Design the heated plate that holds one silicon wafer, 200 mm x 0.725 mm, in a vacuum coating chamber. The wafer reaches 350 °C and must be evenly warm. It is laid in and lifted out by hand with tweezers.

The chamber is 214 mm square with walls at 150 °C; up to 12 mm of height is free for the plate. A flat cover closes its whole back, vacuum tight. From the centre of the back, a tube of 10.9 mm bore leads out to the air. Through it come an 800 W sheathed element, 3 mm thick and 2.8 m long, which bends to a 9 mm radius, and a 1.5 mm thermometer, 4.2 mm off the centre. The element's cold end is a straight sleeve, 3.6 mm thick, that stands square to the plate at its centre. Trimethylaluminium and water vapour meet the plate. Gas must not stay trapped under the wafer. We build 40 a year.

Even heat and a tight back decide this plate. It is milled from 316L, which bears the vapours, the 350 °C and a nickel braze; aluminium would melt in that furnace.

The disc is 208 mm across and 9.5 mm thick, 3 mm clear of the walls. A groove 3.2 mm wide and 3 mm deep winds out from the centre in seven rings, up to a radius of 99 mm. The last two rings are only 7 mm apart, because the rim loses most heat. Between groove and wafer 5.8 mm of steel spreads the heat. The thermometer's hole stops 1.8 mm under the wafer.

The pocket is 200.8 mm wide and 0.7 mm deep, cut after brazing so that it stays flat. A notch 11.1 mm wide reaches about 6.5 mm under the wafer's edge for the tweezers. A square channel, 2 mm wide and 0.3 mm deep, runs into this notch and lets trapped gas out.

The part in build123d (millimetres):

```python
"""Chuck plate."""

from math import acos, degrees, radians, sin
from build123d import *

Z = Vector(0, 0, 1)
ORIGIN = Vector(0, 0, 0)
UP = (Align.CENTER, Align.CENTER, Align.MIN)
CUT = Mode.SUBTRACT
SENSOR_D = 1.5
CHUCK_D = 208
CHUCK_T = 9.5
WAFER_D = 200
POCKET_H = 0.7
ELEMENT_D, ELEMENT_BEND, ELEMENT_LAP, CHUCK_SENSOR = 3, 9, 12, Vector(-4.2, 0, 7)
ELEMENT_RINGS = (24, 35, 46, 62, 78, 92, 99)
BREATHER, BREATHER_R, BREATHER_W, BREATHER_H = 144, 10, 2, 0.3
POCKET_D, TWEEZER_AT, TWEEZER_TURN, TWEEZER_W, TWEEZER_H = WAFER_D + 0.8, 99, 225, 11.1, 2.2


def place(origin, z=Z, x=None):
    """A place whose z and x axes point as given."""
    return Plane(origin, x_dir=x, z_dir=z).location


def spot(where, x=0, y=0, z=0):
    """A point of a place in the coordinates of the plate."""
    return (where * Pos(x, y, z)).position


def rod(d, length, way, *starts, mode=Mode.ADD):
    with Locations(*[place(start, way) for start in starts or [ORIGIN]]):
        Cylinder(d / 2, length, align=UP, mode=mode)


def drill(d, depth, way, *starts):
    rod(d, depth, way, *starts, mode=CUT)


def obround(length, w, turn, z0, z1, *middles, mode=Mode.ADD):
    with BuildSketch(Plane.XY.offset(z0)) as outline:
        with Locations(*middles):
            SlotOverall(length, w, rotation=turn)
    extrude(outline.sketch, z1 - z0, mode=mode)


def band(side, r, w, z0, z1, mode=Mode.ADD):
    """A band w wide along a square with round corners."""
    with BuildSketch(Plane.XY.offset(z0)) as outline:
        RectangleRounded(side + w, side + w, r + w / 2)
        RectangleRounded(side - w, side - w, r - w / 2, mode=CUT)
    extrude(outline.sketch, z1 - z0, mode=mode)


def spiral():
    """Rings about the middle; from each a straight and a bend lead out to the next."""
    bend = ELEMENT_BEND
    with BuildLine() as path:
        CenterArc((bend, 0), bend, 180, 180)
        for inner, outer in zip((2 * bend, *ELEMENT_RINGS), ELEMENT_RINGS):
            turn = degrees(acos((inner - bend) / (outer - bend)))
            straight = (outer - bend) * sin(radians(turn))
            Line((inner, 0), (inner, straight))
            CenterArc((inner - bend, straight), bend, 0, turn)
            CenterArc(ORIGIN, outer, turn, 180 - turn)
            CenterArc(ORIGIN, outer, 180, 180 + ELEMENT_LAP * (outer == ELEMENT_RINGS[-1]))
    return path.wire()


path, groove = spiral(), ELEMENT_D + 0.2
with BuildPart() as chuck:
    Cylinder(CHUCK_D / 2, CHUCK_T, align=UP)
    drill(POCKET_D, POCKET_H, -Z, Z * CHUCK_T)  # wafer pocket 200
    band(BREATHER, BREATHER_R, BREATHER_W, CHUCK_T - POCKET_H - BREATHER_H, CHUCK_T, CUT)  # lets the gas under the wafer out to the notch
    obround(2 * TWEEZER_W, TWEEZER_W, TWEEZER_TURN, CHUCK_T - TWEEZER_H, CHUCK_T, spot(Rot(0, 0, TWEEZER_TURN), TWEEZER_AT + TWEEZER_W / 2), mode=CUT)  # notch for tweezers
    with BuildSketch():
        trace(path, groove)
        with Locations(path @ 0, path @ 1):
            Circle(groove / 2 + 0.4)
    extrude(amount=ELEMENT_D, dir=Z, mode=CUT)
    drill(SENSOR_D + 0.1, CHUCK_SENSOR.Z, -Z, CHUCK_SENSOR)

result = chuck.part
```
